A hinged front closes the upper shank of a left leg's orthosis over the wearer's scanned shin. Heights are from the floor. It meets the rear shell, 7 mm thick, at a seam 22 mm ahead of the ankle axis. On the outer side it swings 90° on two butt hinges at 354 and 423 mm, with leaves 38 x 20 x 3 mm. On the inner side the shell has a slot 51.2 x 4.3 mm and 13.5 mm deep, centred at 369 mm, and a 16 mm ladder strap, riveted to the plate at 416 mm, crosses the knee hinge's inner bar and pulls with 290 N. In front, a bracket on an 88 x 22 mm block takes two M5 screws at 341 and 396 mm; an air muscle pulls it down with 490 N, 54 mm out from the plate. Indoor use against a padded leg; three a year, each to a new scan.

Every plate has a new shape, and it needs pads, recesses and a tongue in one piece. I sinter it upright in PA12, with a 7 mm wall to match the shell.

The muscle's 490 N x 54 mm = 26 N m pulls on the upper screw, 55 mm above the lower one, with about 480 N. A thread cut in nylon would hold that at first, but it would creep and the screw would work loose. A flat pad, raised 4 mm with spreading flanks, therefore has a recess behind it for a tapped metal plate, with 3 mm of nylon between.

Each hinge leaf sits in a recess on two studs, 7 mm at the root and 24 mm apart, with a rivet between them. The studs carry the shear.

A tenon 50 x 3.5 x 12 mm enters the slot with 0.6 mm of play at each end and 0.4 mm at each face. Its tip is tapered to find the slot as the plate swings shut. It takes the free edge's load inward, outward and downward. It can't hold the edge back: the muscle tips the plate's top forward, and the strap and its rivets carry that pull of 290 N. The strap has a flat seat with two rivet holes 13 mm apart.

The model, in FreeCAD:

```python
"""Shin plate."""

import math
import FreeCAD as App
import Part
from FreeCAD import Vector

LATERAL, MEDIAL = -1, 1
KNEE_Z = 544
SHANK_CAST = (
    (50, -50, 52, -51, 51, 2.4, 0),
    (110, -45, 50, -51, 51, 2.4, 0),
    (170, -43, 52, -53, 53, 2.3, 0),
    (230, -47, 62, -57, 57, 2.2, 0),
    (290, -54, 74, -61, 61, 2.2, 0),
    (350, -60, 78, -66, 66, 2.2, 0),
    (410, -62, 77, -69, 69, 2.2, 0),
    (470, -62, 74, -70, 70, 2.2, 0),
)
SHANK_WALL = 7
SEAM_GAP = 1
SHIN_SEAM = -22
SHIN_TOP_EDGE = ((SHIN_SEAM - SEAM_GAP, 446), (-40, 443), (-54, 430), (-75, 420))
SHIN_BOTTOM_EDGE = ((-75, 321), (-56, 326), (-41, 332), (SHIN_SEAM - SEAM_GAP, 331))
CLEARANCE = {4: 4.5, 5: 5.5, 6: 6.6}
RIVET_HOLE = 4.2
RIVET_SPOT = 9.6
WALL_GRIP = 4.2
TONGUE_T = 5
KNEE_Y, BAR_W = 73, 19
LOWER_BAR_X = 6
LOWER_BAR_LEGS, LOWER_BAR_R, LOWER_BAR_TUCK = (119, 152), 25, 4
BACKING_W, BACKING_END = 12, 8
BACKING = {4: (5, 6), 5: (3, 8)}  # for each thread: plastic left over the plate, thickness of the plate
SHANK_BRACKET = (112, 58, (45, 100), (), 46)
SHANK_PAD = 4
SHANK_SEATS = {"dorsiflexor": (180, 441)}
SHANK_MIDDLE = (8, 0)
BLOCK_L = 88
BLOCK_W = 22
DOORS = {"shin": (LATERAL, SHIN_SEAM - SEAM_GAP / 2, (354, 423), 2.5, 90)}  # side, seam, heights, depth, swing
LEAF_L = 38
LEAF_W = 20
LEAF_T = 3
KNUCKLE_R = 4.5
LEAF_HOLES = 12.5
LEAF_COVER = 4
LEAF_PLAY = 0.3
STUD_D = 7
STUD_TIP = 6
STUD_PITCH = 24
LAP_PLAY = 0.3
SHIN_TENON, SHIN_TENON_L, SHIN_TENON_T, SHIN_TENON_OUT, SHIN_BOSS = (344, 394), 12, 3.5, 0.5, 4.5
TENON_LEAD = (6, 2.5, 1)
LADDER_W = 16
LADDER_T = 3
LADDER_R = 8
LADDER_ROOT = 8
LADDERS = {"shin": ((52, 20, 26), (-33, -18), (0, 13))}  # legs as far as the buckle's middle, bends, rivets
SHIN_LADDER_DOWN = 8  # it crosses the inner knee bar high up, where the dorsiflexor pulls the seam open
FAR = 200
X, Y, Z = Vector(1, 0, 0), Vector(0, 1, 0), Vector(0, 0, 1)


def shift(x, y, z):
    return App.Placement(Vector(x, y, z), App.Rotation())


def turn(axis, angle):
    return App.Placement(Vector(0, 0, 0), App.Rotation(axis, angle))


def frame(origin, x_dir, z_dir):
    return App.Placement(origin, App.Rotation(x_dir, z_dir.cross(x_dir), z_dir, "ZXY"))


def girth(row, t):
    """The point at parameter t (radians) on one row of a cast."""
    z, x0, x1, y0, y1, n, taper = row
    along, across = (math.copysign(abs(v) ** (2 / n), v) for v in (math.cos(t), math.sin(t)))
    return Vector((x0 + x1) / 2 + (x1 - x0) / 2 * along, (y0 + y1) / 2 + (y1 - y0) / 2 * across * (1 - taper * along), z)


def row_wire(row):
    turns = [math.radians(15 * i) for i in range(24)]
    even = [math.atan2(*(math.copysign(abs(v) ** (row[5] / 2), v) for v in (math.sin(t), math.cos(t)))) for t in turns]
    curve = Part.BSplineCurve()
    curve.interpolate(Points=[girth(row, t) for t in even], PeriodicFlag=True, Parameters=[float(i) for i in range(25)])
    return Part.Wire([curve.toShape()])


def cast(rows, depth=0):
    """The limb as a solid, depth under the shell's outer face."""
    sections = []
    for k, row in enumerate(rows):
        below, above = rows[max(k - 1, 0)], rows[min(k + 1, len(rows) - 1)]
        inward = [depth * math.hypot(1, (above[i] - below[i]) / (above[0] - below[0])) for i in (1, 2, 3, 4)]
        sections.append(row_wire((row[0], row[1] + inward[0], row[2] - inward[1], row[3] + inward[2], row[4] - inward[3], *row[5:])))
    return Part.makeLoft(sections, True, False, False, 8)


def row_at(rows, z):
    below, above = next(pair for pair in zip(rows, rows[1:]) if pair[1][0] >= z)
    return [a + (b - a) * (z - below[0]) / (above[0] - below[0]) for a, b in zip(below, above)]


def breadth(rows, side, x, z):
    """How far the cast reaches to one side, at that x and height."""
    _, x0, x1, y0, y1, n, _ = row_at(rows, z)
    return side * (y0 + y1) / 2 + (y1 - y0) / 2 * (1 - abs((2 * x - x0 - x1) / (x1 - x0)) ** n) ** (1 / n)


def skin_point(rows, middle, angle, z):
    """Where the ray from the limb's middle at that angle and height leaves the cast."""
    row = row_at(rows, z)
    low, high = math.radians(angle - 60), math.radians(angle + 60)
    for _ in range(40):
        point = girth(row, (low + high) / 2)
        ahead = (point.y - middle[1]) * math.cos(math.radians(angle)) > (point.x - middle[0]) * math.sin(math.radians(angle))
        low, high = (low, (low + high) / 2) if ahead else ((low + high) / 2, high)
    return point


def seat(rows, middle, angle, z, lift=0, span=20):
    """A place on the shell: x up along it, z out of it."""
    up = (skin_point(rows, middle, angle, z + span) - skin_point(rows, middle, angle, z - span)).normalize()
    out = (skin_point(rows, middle, angle + 3, z) - skin_point(rows, middle, angle - 3, z)).cross(up).normalize()
    return frame(skin_point(rows, middle, angle, z) + out * lift, up, out)


def shin_trim():
    """A trim line seen from the side: each run is a curve, and straight lines join them."""
    runs = [[Vector(x, -FAR, z) for x, z in run] for run in (SHIN_TOP_EDGE, SHIN_BOTTOM_EDGE)]
    edges = []
    for run, following in zip(runs, runs[1:] + runs[:1]):
        curve = Part.BSplineCurve()
        curve.interpolate(run)
        edges += [curve.toShape(), Part.makeLine(run[-1], following[0])]
    return Part.Face(Part.Wire(edges)).extrude(Vector(0, 2 * FAR, 0))


def leg_places(t, r, lengths, angles, base=0):
    """The start of each straight leg of a bent strip: x along it, its underside on z = 0."""
    places = [App.Placement()]
    for length, angle in zip(lengths, angles):
        centre = t + r if angle > 0 else -r
        places.append(places[-1] * shift(length, 0, centre) * turn(Y, -angle) * shift(0, 0, -centre))
    return [places[base].inverse() * place for place in places]


LOWER_BAR_BEND = (TONGUE_T, LOWER_BAR_R, LOWER_BAR_LEGS, (-LOWER_BAR_TUCK,))


def flank(side, x, y, z, up=1):
    """A place on one side of the leg, y from its middle: x up (or down), z outward."""
    return frame(Vector(x, side * y, z), Vector(0, 0, up), Vector(0, side, 0))


FLIP = turn(X, 180)
TONGUE_Y = KNEE_Y - TONGUE_T / 2
LEAF_FACE = LEAF_T - KNUCKLE_R


def lower_bar_place(side):
    return flank(side, LOWER_BAR_X, TONGUE_Y, KNEE_Z, -1)


def lower_leg_place(side):
    return lower_bar_place(side) * leg_places(*LOWER_BAR_BEND)[1]


def screw_pitch(sizes):
    return sizes[2][1] - sizes[2][0]


def pad_place(name):
    """On the shell's pad, midway between the bracket's screws."""
    drop = sum(SHANK_BRACKET[2]) / 2
    angle, top = SHANK_SEATS[name]
    return seat(SHANK_CAST, SHANK_MIDDLE, angle, top - drop, SHANK_PAD)


def seam_line(rows, side, x, heights, depth):
    """Two places on a straight line under a seam: x along the line, y forward, z outward."""
    low, high = (Vector(x, side * (breadth(rows, side, x, z) - depth), z) for z in heights)
    along = (low - high).normalize() * side
    return [frame(point, along, along.cross(Vector(-1, 0, 0))) for point in (low, high)]


def hinge_places():
    return seam_line(SHANK_CAST, *DOORS["shin"][:4])


def leaf_places():
    """The hinge leaves of the door, turned to lie along the wall."""
    side, x, heights, *_ = DOORS["shin"]
    rises = [breadth(SHANK_CAST, side, x - LEAF_W, z) - breadth(SHANK_CAST, side, x, z) for z in heights]
    return [place * turn(X, math.degrees(math.atan2(rise, LEAF_W))) for place, rise in zip(hinge_places(), rises)]


def leaf_rivet_places():
    return [place * shift(0, LEAF_HOLES, LEAF_FACE + LEAF_COVER) for place in leaf_places()]


def ladder_place():
    """Under the end of the ladder strap that is riveted to the door; x runs along the strap."""
    legs, bends, _ = LADDERS["shin"]
    start = lower_leg_place(MEDIAL) * shift(SHIN_LADDER_DOWN, BAR_W / 2, TONGUE_T + LAP_PLAY) * turn(Z, -90)
    return start * leg_places(LADDER_T, LADDER_R, legs, bends, 1)[0]


def ladder_rivet_places():
    return [ladder_place() * shift(LADDER_ROOT + along, 0, 0) for along in LADDERS["shin"][2]]


def rounded_rectangle(length, width, corner, z=0):
    x, y = length / 2 - corner, width / 2 - corner
    centres = (Vector(x, y, z), Vector(-x, y, z), Vector(-x, -y, z), Vector(x, -y, z))
    arcs = [Part.makeCircle(corner, centre, Z, 90 * k, 90 * k + 90) for k, centre in enumerate(centres)]
    edges = []
    for arc, following in zip(arcs, arcs[1:] + arcs[:1]):
        edges += [arc, Part.makeLine(arc.valueAt(arc.LastParameter), following.valueAt(following.FirstParameter))]
    return Part.Wire(edges)


def raised_pad(place, length, width, depth, corner=4):
    pad = Part.Face(rounded_rectangle(length, width, corner)).extrude(Vector(0, 0, -depth))
    return pad.transformed(place.toMatrix())


def sloped_pad(place, length, width, depth, along, across, corner=4):
    """A pad whose flanks spread, to lead its load into the wall."""
    top = rounded_rectangle(length, width, corner)
    foot = rounded_rectangle(length + 2 * along, width + 2 * across, corner + along, -depth)
    return Part.makeLoft([top, foot], True, True).transformed(place.toMatrix())


def rivet_room(place, grip):
    """The hole of a rivet, with a spot face at each end of its grip."""
    hole = Part.makeCylinder(RIVET_HOLE / 2, grip, Vector(0, 0, -grip))
    outer = Part.makeCylinder(RIVET_SPOT / 2, 6)
    inner = Part.makeCylinder(RIVET_SPOT / 2, 20, Vector(0, 0, -grip - 20))
    return hole.fuse([outer, inner]).transformed(place.toMatrix())


def rail(place, start, end, *corners):
    """A prism along the x of a place; its corners are (y, z)."""
    points = [Vector(start, y, z) for y, z in corners]
    part = Part.Face(Part.makePolygon(points + points[:1])).extrude(Vector(end - start, 0, 0))
    return part.transformed(place.toMatrix())


def bracket_pad(name):
    length, width, depth, spread = BLOCK_L + 2, BLOCK_W + 2, 10, 6
    return sloped_pad(pad_place(name), length, width, depth, spread, spread)


def plate_room(place, pitch, end, thread, web):
    """Two screw holes, and the recess for the tapped plate behind them."""
    recess = Part.Face(rounded_rectangle(pitch + 2 * end + 0.6, BACKING_W + 0.6, 4, -web)).extrude(Vector(0, 0, -20))
    holes = [Part.makeCylinder(CLEARANCE[thread] / 2, 2 * web + 2, Vector(x, 0, -web - 1)) for x in (-pitch / 2, pitch / 2)]
    return recess.fuse(holes).transformed(place.toMatrix())


def backing_room(name):
    thread = 5
    return plate_room(pad_place(name), screw_pitch(SHANK_BRACKET), BACKING_END, thread, BACKING[thread][0])


def hinge_rooms():
    """Recesses for leaves and knuckles, and the bevel that lets the outer edges of the seam pass each other."""
    flare = math.tan(math.radians(DOORS["shin"][-1] / 2))
    rooms = [rail(hinge_places()[0], -FAR, FAR, (0, -1), (20 * flare, 19), (-20 * flare, 19))]
    length, r = LEAF_L + 2 * LEAF_PLAY, KNUCKLE_R + 0.5
    rooms += [raised_pad(place * shift(0, LEAF_W / 2 - 3, LEAF_FACE), length, LEAF_W + 6 + 8 * LEAF_PLAY, 10, 1) for place in leaf_places()]
    rooms += [rail(place, -length / 2, length / 2, (r, -12), (r, r), (-r, r), (-r, -12)) for place in leaf_places()]
    return rooms + [rivet_room(place, LEAF_COVER + 1) for place in leaf_rivet_places()]


def hinge_studs():
    roots = [place * shift(end * STUD_PITCH / 2, LEAF_HOLES, LEAF_FACE) * FLIP for place in leaf_places() for end in (-1, 1)]
    return [Part.makeCone(STUD_D / 2, STUD_TIP / 2, LEAF_T).transformed(root.toMatrix()) for root in roots]


def stepped(place, *stations):
    """A bar along the z of a place, through rectangles: depth, width, thickness."""
    sections = []
    for depth, width, t in stations:
        x, y = width / 2, t / 2
        sections.append(Part.makePolygon([Vector(-x, -y, depth), Vector(x, -y, depth), Vector(x, y, depth), Vector(-x, y, depth), Vector(-x, -y, depth)]))
    return Part.makeLoft(sections, True, True).transformed(place.toMatrix())


def tenon(place, width, t, length, root):
    lead, edge, face = TENON_LEAD
    return stepped(place, (-root, width, t), (length - lead, width, t), (length, width - 2 * edge, t - 2 * face))


def shin_seam():
    """Midway up the shin door's tenon: x along the inner seam, y forward, z outward."""
    return seam_line(SHANK_CAST, MEDIAL, SHIN_SEAM, SHIN_TENON, -SHIN_TENON_OUT)[1] * shift((SHIN_TENON[1] - SHIN_TENON[0]) / 2, 0, 0)


def shin_catch():
    return shin_seam() * turn(X, 90), SHIN_TENON[1] - SHIN_TENON[0], SHIN_TENON_T


def shin_boss():
    half = (SHIN_TENON[1] - SHIN_TENON[0]) / 2 + 7
    return rail(shin_seam(), -half, half, (-16, SHIN_BOSS), (4, SHIN_BOSS), (16, -15), (-16, -15))


rivets, pitch = ladder_rivet_places(), LADDERS["shin"][2][-1]
root = rivets[0] * shift(pitch / 2, 0, 0)
shell = cast(SHANK_CAST)
for pad in (bracket_pad("dorsiflexor"), shin_boss(), raised_pad(root, 2 * LADDER_ROOT + pitch, LADDER_W + 2, SHANK_WALL + 2)):
    shell = shell.fuse(pad)
shell = shell.cut(cast(SHANK_CAST, SHANK_WALL))
shell = shell.common(shin_trim())
flat = raised_pad(root * shift(0, 0, 5), 8 * LADDER_ROOT, LADDER_W + 4, 5)
for room in [backing_room("dorsiflexor"), *hinge_rooms(), flat, *[rivet_room(place, WALL_GRIP) for place in rivets]]:
    shell = shell.cut(room)
shell = shell.fuse([tenon(*shin_catch(), SHIN_TENON_L, SEAM_GAP + 2), *hinge_studs()])

result = shell.removeSplitter()
Part.show(result)
```
